- Holds the protective window above the moving lens of a laser head, and is pulled out by hand to change it.
- The way: 38 mm wide and 12 mm high, from the head's front face, 32 mm before the beam's axis, to 20 mm behind it. Its inner corners have 6.5 mm radius. Its roof has lead-ins, so that the O-ring slides in uncut: a 1 mm bevel, 31 mm wide, at the mouth, and a 0.4 mm chamfer round the beam's hole.
- Window: 30 mm across, 4 mm thick. An O-ring, 26.5 x 2 mm, is to seal it against the way's roof.
- Clear opening for the beam: 26 mm.
- An M3 thread in the head's face, 5 mm above the roof, takes a captive thumb screw.
- A 1.5 mm foam gasket lies behind the front and must be squeezed to 1 mm.
- No gas pressure here; dust is the enemy.
- 20 a year.

The window should not need a tool or a threaded ring, since no gas pushes on it. I let it lie by its own weight in a pocket that opens upward, 30.2 mm across and 5.45 mm deep. With 0.1 mm of play under the roof, that leaves 1.55 mm above the glass for the 2 mm O-ring, which the way's roof squeezes.

The drawer is milled from 6061 and anodised. Its tongue is 37.8 mm wide and 11.85 mm thick, so it slides with 0.1 mm a side. The nose has 7 mm corners, which clear the way's 6.5 mm, and stops against its end. In that position the front stands 1 mm off the head and squeezes the foam correctly.

The front is 44 x 25 x 4 mm and overlaps the way all round. Its M3 thread lets the thumb screw in but keeps it captive, so the loosened screw is the handle. Round reliefs of 4.5 mm radius cut into the tongue's flanks where they meet the front.

The part in CadQuery (millimetres):

```python
"""Upper drawer. It goes in upside down, so its window lies in the pocket by its weight."""

import cadquery as cq

HEAD_BODY = 64
APERTURE = 26
FOAM_FITTED = 1
DRAWER_WIDTH, DRAWER_REACH, DRAWER_PLAY, DRAWER_RELIEF, DRAWER_FRONT = 38, 20, (0.1, 0.05), 4.5, 4
UPPER_DRAWER = (44, -10, 15, 12, [(0, -5)])
UPPER_WINDOW = 4
LENS_BORE = 30.2
SEAL_FITTED = 1.55
SIDE = HEAD_BODY / 2

DRAWER_FACE = -SIDE - FOAM_FITTED


def drawer(sizes):
    """z = 0 is the roof of its way, and z points down in the head. Its nose stops on the way's end, with the foam behind its front squeezed by a third; the front's threads keep the thumb screws."""
    width, z0, z1, height, screws_at = sizes
    half = DRAWER_WIDTH / 2 - 0.1
    relief_mid = DRAWER_FACE + DRAWER_RELIEF
    relief_end = DRAWER_FACE + 2 * DRAWER_RELIEF
    outline = (
        cq.Workplane("XY", origin=(0, 0, DRAWER_PLAY[0]))
        .moveTo(-half, DRAWER_FACE)
        .lineTo(half, DRAWER_FACE)
        .threePointArc((half - DRAWER_RELIEF, relief_mid), (half, relief_end))
        .lineTo(half, DRAWER_REACH)
        .lineTo(-half, DRAWER_REACH)
        .lineTo(-half, relief_end)
        .threePointArc((-half + DRAWER_RELIEF, relief_mid), (-half, DRAWER_FACE))
        .close()
        .extrude(height - sum(DRAWER_PLAY))
        .edges("|Z")
        .edges(">Y")
        .fillet(7)
    )
    front = (
        cq.Workplane("XZ", origin=(0, DRAWER_FACE, 0))
        .moveTo(0, (z0 + z1) / 2)
        .rect(width, z1 - z0)
        .pushPoints(screws_at)
        .circle(3 / 2)
        .extrude(DRAWER_FRONT)
    )
    aperture = cq.Workplane("XY").circle(APERTURE / 2).extrude(height)
    return outline.union(front).cut(aperture)


tongue = drawer(UPPER_DRAWER).cut(
    cq.Workplane("XY").circle(LENS_BORE / 2).extrude(UPPER_WINDOW + SEAL_FITTED)
)

result = tongue
```
